Two of these carry a sensor board under the nose of a small robot; they also take the knocks when it hits a wall.

- Datum: a vertical screw line, at the underside of the deck.
- Deck: 3 mm thick, with a slot for an M3 screw, 3.2 mm wide and 7 mm long across the robot. The line passes through it 0.5 mm inboard of its middle.
- Sensor board: top face 32.5 mm below the deck, 1.6 mm thick. It has a 3.4 mm hole on the line and a 2.6 mm hole 9.3 mm ahead of it.
- Switch terminals stand on the board from 15.7 mm ahead of the line.
- Bump: up to 12 N, pushing the board rearward, about 31.6 mm below the deck.
- The buyer fits it with hand tools.
- Used in dry classrooms.
- 6,000 a year.

A C shape, open to the rear, joins deck and board and can be drawn along its arms, so the mould needs no slides. Drawn that way, the screw holes become open forks. It is moulded ABS, 12 mm wide and 3 mm thick, and its web stands 11 mm ahead of the screw line, short of the switch terminals.

Open forks could slip in a bump, so each end has a positive stop. At the top, the bump drives the fork's root against the deck screw. At the bottom, the board would slide out of its fork, so a 2.4 mm peg enters the board's front hole. It carries 12 N / 4.5 mm² = 2.7 MPa in shear.

The weakest place is the upper arm at the screw, where 8.5 mm of width remains. There 12 N × 30 mm / (8.5 × 2.83² / 6) = 32 MPa, against about 40 for ABS.

Two spare M3 holes with shallow nut pockets lie in the web.

CAD program (CadQuery, mm):

```python
"""Hanger. A C with forked arms and a peg at its foot (+y). z runs from its front face back along the arms, which is the mould's pull.
The origin lies 11 mm ahead of the screw line and 16.25 mm below the deck's underside."""

import math
import cadquery as cq

DRAFT = 0.6
M3_HOLE = 3.2
NUT_AF = 5.5
HANGER_W, HANGER_H, HANGER_T, HANGER_ARM = 12, 32.5, 3, 17
HANGER_SCREW, FORK_FLARE, HANGER_HOLE_PITCH, HANGER_POCKET = 11, 0.1, 15, 0.8  # each screw lies in the root of its fork
TOE_D = 2.4
TOE_H = 1.5
TOE_AT = 1.7


def facing_down(z):
    return cq.Plane(origin=(0, 0, z), xDir=(-1, 0, 0), normal=(0, 0, -1))


lean = math.tan(math.radians(DRAFT))
gap = HANGER_H / 2 - HANGER_T
outline = cq.Sketch().rect(HANGER_W, HANGER_H + 2 * HANGER_T * lean).vertices().fillet(0.6).reset()
hanger = (
    cq.Workplane("XY")
    .placeSketch(outline)
    .extrude(HANGER_ARM, taper=DRAFT)
    .faces("<Z")
    .edges()
    .fillet(0.5)
)

flare = (HANGER_ARM - HANGER_T) * lean
throat = (
    cq.Sketch()
    .polygon([
        (-gap, HANGER_T),
        (gap, HANGER_T),
        (gap + flare, HANGER_ARM),
        (-gap - flare, HANGER_ARM),
        (-gap, HANGER_T),
    ])
    .vertices("<Y")
    .fillet(1)
    .reset()
)
hanger = hanger.cut(cq.Workplane("YZ").placeSketch(throat).extrude(HANGER_W, both=True))

half, root = M3_HOLE / 2, HANGER_SCREW - M3_HOLE / 2
fork = (
    cq.Sketch()
    .polygon([
        (-half, root),
        (half, root),
        (half + FORK_FLARE, HANGER_ARM),
        (-half - FORK_FLARE, HANGER_ARM),
        (-half, root),
    ])
    .vertices("<Y")
    .fillet(half - 0.1)
    .reset()
)
hanger = hanger.cut(cq.Workplane("XZ").placeSketch(fork).extrude(HANGER_H, both=True))
hanger = (
    hanger.edges("|Y and >Z")
    .filter(lambda e: abs(e.Center().x) < HANGER_W / 4)
    .fillet(0.8)
)

holes = [(0, -HANGER_HOLE_PITCH / 2), (0, HANGER_HOLE_PITCH / 2)]
hanger = hanger.cut(cq.Workplane("XY").pushPoints(holes).circle(M3_HOLE / 2).extrude(HANGER_T))

# nut pockets behind the spare holes
pockets = (
    cq.Workplane(facing_down(HANGER_T))
    .pushPoints(holes)
    .polygon(6, (NUT_AF + 0.3) / math.cos(math.pi / 6))
    .extrude(HANGER_POCKET, taper=2)
)
hanger = hanger.cut(pockets)

toe = cq.Workplane("XZ", origin=(0, HANGER_H / 2, TOE_AT)).circle(TOE_D / 2).extrude(-TOE_H)
hanger = hanger.union(toe).faces(">Y").edges().chamfer(0.3)

result = hanger
```
